- Covers a small drone's electronics and holds its camera. 2,000 a year, with a new camera model about yearly.
- Datum: the centre of four 2.8 mm pins, at their tops; x toward the tail. The pins stand 18 mm out toward nose, tail and sides and take 1.4 mm tapping screws. Rubber rings round them stand 0.4 mm proud and must be pressed level.
- Camera: 14 mm wide, M2 threads in 4.6 mm round side ears on a cross axis at x -4.2, z 14.3. It tilts from 3° down to 45° up. The 9.6 mm lens reaches 8 mm ahead of that axis. Behind the axis, the camera's 13.8 mm square board ends at 5.4 mm and the socket on it at 7.8 mm; its lead plugs in from the right, +y.
- At the tail, a 2.5 x 1 mm cable tie passes through at z 10 and z 18.2. An antenna lead with a 2.7 mm plug goes through at z 9. Their sleeve is shrunk at 120 °C.
- Board parts reach z 3. Propeller tips pass 17.5 mm from the centre on the diagonals.
- Load: a 30 N thumb on top, and frequent knocks.

A yearly camera change rules out a mould with slides for the side holes and slots. The canopy is sintered from PA12 powder, upright on its feet: no supports inside, and the nylon bears the 120 °C.

A dome of 13.5 mm radius clears the propeller tips by 4 mm on the diagonals and spreads the thumb's load into four legs. The shell is 1.3 mm thick at the crown. An arch stiffens the web between lens window and vents, and the rear leg is thickened to 2.9 mm beside the cable tie.

Flat cheeks, 1.4 mm thick, stand 0.1 mm off the camera until its screws squeeze them, and friction then holds the tilt. Nests stop the camera's ears in line with the holes. The feet are 3.8 mm across, wide enough to land on both pin and rubber, with 1.7 mm screw holes. The lower tail slot, 3 x 2.8 mm, lets the antenna plug through.

The thumb should cause about 10 MPa, an estimate to be tested. Hard falls on the crown remain its weak point.

The model, in CadQuery:

```python
"""Canopy. Heights count from 14.7 mm below the brief's datum, so the pins' tops are at z = FOOT_Z."""

from math import cos, radians, sin, tan
import cadquery as cq

POST_AT = 18  # whoop board pattern, 25.5 square, turned 45 degrees
FOOT_Z, FOOT_TOP = 14.7, 20.2
PIVOT_X, PIVOT_Z = -4.2, 29
TILT_LEAST = -3
DOME_R, DOME_Z, SHELL, SKIRT_Z = 13.5, 25.3, 1.3, 18.6
LEG_T, JAMB_AT = 2.8, (-7.2, 5.6)  # the legs thicken inward against knocks, and most beside the lens
NAPE_R, NAPE_X = 13.1, -2.5  # a hollow set forward carries that thickness up the rear leg
CHEEK_Y, CHEEK_BACK, CHEEK_Z, CHEEK_HOLE = 8.5, -1.7, 24, 2.2
CHEEK_BLEND, CHEEK_BLEND_Z = 3, 31.2
CHEEK_PLAY, CHEEK_LEAD = 0.1, 0.5  # beside and round each of the camera's ears, and the lead-in for them
NEST_X, NEST_Z = -5.3, 26  # the jambs reach back round the ears and stop them in line with the screw holes
FLANK = [(-2.5, CHEEK_Y), (1.5, 7.8), (5.5, 6.3), (9.5, 4.6), (14.5, 3.7)]
HEM_T, HEM_X = 1.9, 2.7  # the dome is thicker beside and behind the room that the camera's board sweeps
ARM_EDGE = [(-11, 30), (-8.6, 27.7), (-5.5, 26.9), (-2.8, 26.6), (0, 24.5), (1.7, 21), (2, 18)]  # from the side
ARCH = [(-8.3, 18), (-7.9, 21.4), (-5.6, 23.8), (-1.5, 25), (2.9, 24.6), (5.9, 22.5), (7.5, 20), (7.8, 18)]  # along the diagonal
CHIN = [(0, 17), (1.9, 17), (2.1, 21.2), (4.6, 23.2), (7.5, 25.5), (0, 25.5)]  # from the front: the front leg keeps this width through the wall
VENT, VENT_CORNER = [(-3.9, 4.1), (4.6, 4.1), (-0.5, 5.9), (-4.6, 5.9)], (0.8, 0.4)
ROLL_BAR_X, ROLL_BAR = (-7.5, -2.5), [(2, 35.3), (7.5, 31.6), (7.5, 39)]  # an arch from cheek to cheek under the web between window and vents
WINDOW_W, WINDOW_FROM, WINDOW_TO, BROW_W, BROW_H = 10.8, 5, 41, 1.2, 0.7
FOOT_D, FOOT_HOLE, TAB_W = 3.8, 1.7, 3.5
TAB = [(POST_AT, FOOT_TOP), (14.6, FOOT_TOP), (12.9, 21.6), (12.4, 21.6), (12.4, SKIRT_Z), (13.8, SKIRT_Z), (16.3, 16.3), (POST_AT, 16.3)]
HEEL = [(12.5, 3.6), (13, 3.6), (14.2, 2.2), (16, 1.6)]
SLOT_W, SLOT_LOW, SLOT_HIGH = 3, (23, 25.8), (32.9, 35.6)
CAMERA_W, CAMERA_CORNER, EAR_D = 14, 2, 4.6


def polar(r, angle, z=0):
    return cq.Vector(r * cos(radians(angle)), r * sin(radians(angle)), z)


def radial(angle):
    """The upright plane through the z axis at that angle."""
    return cq.Plane((0, 0, 0), polar(1, angle), polar(1, angle - 90))


def ball(radius):
    """The dome on its upright skirt."""
    return (
        cq.Workplane(radial(45 + 90 * 3))
        .moveTo(0, SKIRT_Z)
        .lineTo(radius, SKIRT_Z)
        .lineTo(radius, DOME_Z)
        .tangentArcPoint((0, DOME_Z + radius), relative=False)
        .close()
        .revolve(360, (0, 0, 0), (0, 1, 0))
    )


def lens_sweep(width, low=WINDOW_FROM):
    """The room that a barrel of that width sweeps as the camera tilts."""
    way, spread = radians((low + WINDOW_TO) / 2), radians((WINDOW_TO - low) / 2)
    plane = cq.Plane((PIVOT_X, 0, PIVOT_Z), (sin(way), 0, cos(way)), (-cos(way), 0, sin(way)))
    near, far = 2.5, 12
    return (
        cq.Workplane(plane)
        .workplane(offset=near)
        .slot2D(2 * near * tan(spread) + width / cos(spread), width)
        .workplane(offset=far - near)
        .slot2D(2 * far * tan(spread) + width / cos(spread), width)
        .loft()
    )


outside, inside, proud = ball(DOME_R), ball(DOME_R - SHELL), ball(DOME_R + BROW_H)
window, surround, relief = lens_sweep(WINDOW_W), lens_sweep(WINDOW_W + 2 * BROW_W), lens_sweep(WINDOW_W - 0.2, 2 * TILT_LEAST)
nape, thick = ball(NAPE_R).translate((NAPE_X, 0, 0)), ball(DOME_R - HEM_T)

hollow = (
    cq.Workplane(origin=(HEM_X - DOME_R, 0, SKIRT_Z))
    .box(2 * DOME_R, CAMERA_W + 2 * CHEEK_PLAY, 2 * DOME_R, centered=(True, True, False))
    .edges("|Z")
    .fillet(CAMERA_CORNER)
    .union(thick)
    .intersect(nape)
)

# the raised rim of the lens window
brow = (
    proud.intersect(surround)
    .faces("%SPHERE or %CYLINDER")
    .edges()
    .filter(lambda e: e.BoundingBox().zlen > 0.1)  # not the level line between dome and skirt
    .fillet(BROW_H - 0.1)
)

# what stays inside the right cheek
cheek_blend = (  # its rear edge curves into the dome
    cq.Sketch()
    .push([(CHEEK_BACK + CHEEK_BLEND / 2, CHEEK_BLEND_Z + CHEEK_BLEND)])
    .rect(CHEEK_BLEND, 2 * CHEEK_BLEND)
    .push([(CHEEK_BACK + CHEEK_BLEND, CHEEK_BLEND_Z)])
    .circle(CHEEK_BLEND, mode="s")
)
nest = (
    cq.Sketch()
    .push([(NEST_X - DOME_R / 4, NEST_Z + DOME_R / 2)])
    .rect(DOME_R / 2, DOME_R)
    .push([(PIVOT_X, PIVOT_Z)])
    .circle(EAR_D / 2 + CHEEK_PLAY, mode="s")
)
cheek = (
    cq.Workplane(origin=(CHEEK_BACK - DOME_R, CAMERA_W / 2 + CHEEK_PLAY, CHEEK_Z))
    .box(DOME_R, DOME_R, DOME_R + 2, centered=False)
    .faces("<Y")
    .edges("<Z")
    .chamfer(CHEEK_LEAD)
    .union(
        cq.Workplane("XZ", origin=(0, CAMERA_W / 2 + CHEEK_PLAY, 0))
        .placeSketch(cheek_blend)
        .extrude(-CHEEK_BLEND)
    )
    .union(
        cq.Workplane("XZ", origin=(0, JAMB_AT[1], 0))
        .placeSketch(nest)
        .extrude(-(CHEEK_Y - JAMB_AT[1]))
    )
)

jambs = (
    cq.Workplane(origin=(JAMB_AT[0] - DOME_R / 2, 0, CHEEK_Z - 1))
    .pushPoints([(0, side * (JAMB_AT[1] + DOME_R / 2)) for side in (1, -1)])
    .box(DOME_R, DOME_R, DOME_R, centered=(True, True, False))
)
channel = (  # channel for the cable tie
    cq.Workplane(origin=(0, 0, SLOT_LOW[0] + 1))
    .box(DOME_R, SLOT_W - 0.2, SLOT_HIGH[1] - SLOT_LOW[1], centered=(False, True, False))
)
roll_bar = (
    cq.Workplane("YZ", origin=(ROLL_BAR_X[0], 0, 0))
    .polyline(ROLL_BAR + [(-y, z) for y, z in reversed(ROLL_BAR)])
    .close()
    .extrude(ROLL_BAR_X[1] - ROLL_BAR_X[0])
)
room = (
    cq.Workplane(origin=(0, 0, SKIRT_Z))
    .circle(DOME_R - LEG_T)
    .extrude(2 * DOME_R)
    .cut(jambs)
    .intersect(hollow)
    .union(relief)
    .union(channel)
    .intersect(inside)
    .cut(cheek)
    .cut(cheek.mirror("XZ"))
    .cut(roll_bar)
)

# all that lies beside the cheek and above the side arm
flank = (
    cq.Workplane()
    .spline(FLANK, tangents=[(1, 0), (1, -0.1)])
    .lineTo(FLANK[-1][0], 15)
    .lineTo(-15, 15)
    .lineTo(-15, CHEEK_Y)
    .close()
    .extrude(41)
    .intersect(
        cq.Workplane("XZ")
        .spline(ARM_EDGE)
        .lineTo(16, ARM_EDGE[-1][1])
        .lineTo(16, 40)
        .lineTo(ARM_EDGE[0][0], 40)
        .close()
        .extrude(-16)
    )
)

# between the front foot and a side foot
arch = (
    cq.Workplane(cq.Plane(polar(7, 135), polar(1, 45), polar(1, -45)))
    .spline(ARCH)
    .close()
    .extrude(-9)
    .cut(cq.Workplane("YZ").polyline(CHIN).close().extrude(-2 * DOME_R))
)

vent = (
    cq.Workplane(origin=(0, 0, SLOT_HIGH[0]))
    .moveTo(*VENT[3])
    .lineTo(*VENT[0])
    .lineTo(*VENT[1])
    .threePointArc(VENT[2], VENT[3])
    .close()
    .extrude(8)
    .edges("|Z and (not >X)")
    .fillet(VENT_CORNER[0])
    .edges("|Z")
    .edges(">X")
    .fillet(VENT_CORNER[1])
)

post = cq.Workplane(origin=(POST_AT, 0, FOOT_Z))
foot = (
    cq.Workplane("XZ")
    .polyline(TAB)
    .close()
    .extrude(TAB_W / 2, both=True)
    .edges("|Y")
    .filter(lambda e: 13 < e.Center().x < 15)
    .fillet(1.5)
    .union(post.circle(FOOT_D / 2).extrude(FOOT_TOP - FOOT_Z))
    .cut(
        cq.Workplane(origin=(POST_AT, 0, FOOT_Z))
        .circle(FOOT_HOLE / 2)
        .extrude(FOOT_TOP - FOOT_Z)
    )
)

canopy = outside.union(brow).cut(room).cut(window)
for cut in (flank, arch, vent):
    canopy = canopy.cut(cut).cut(cut.mirror("XZ"))
for angle in (0, 90, 180, 270):
    canopy = canopy.union(foot.rotate((0, 0, 0), (0, 0, 1), angle))
canopy = canopy.union(  # the rear leg blends into its foot
    cq.Workplane(origin=(0, 0, SKIRT_Z))
    .polyline(HEEL + [(x, -y) for x, y in reversed(HEEL)])
    .close()
    .extrude(FOOT_TOP - SKIRT_Z - 0.1)
)
for low, high in (SLOT_LOW, SLOT_HIGH):  # slots for the antenna's cable tie
    canopy = canopy.cut(
        cq.Workplane("YZ", origin=(6, 0, (low + high) / 2))
        .rect(SLOT_W, high - low)
        .extrude(DOME_R)
        .edges("|X")
        .fillet(0.2)
    )
canopy = canopy.cut(
    cq.Workplane("XZ", origin=(PIVOT_X, 0, PIVOT_Z))
    .circle(CHEEK_HOLE / 2)
    .extrude(CHEEK_Y, both=True)
)

result = canopy
```
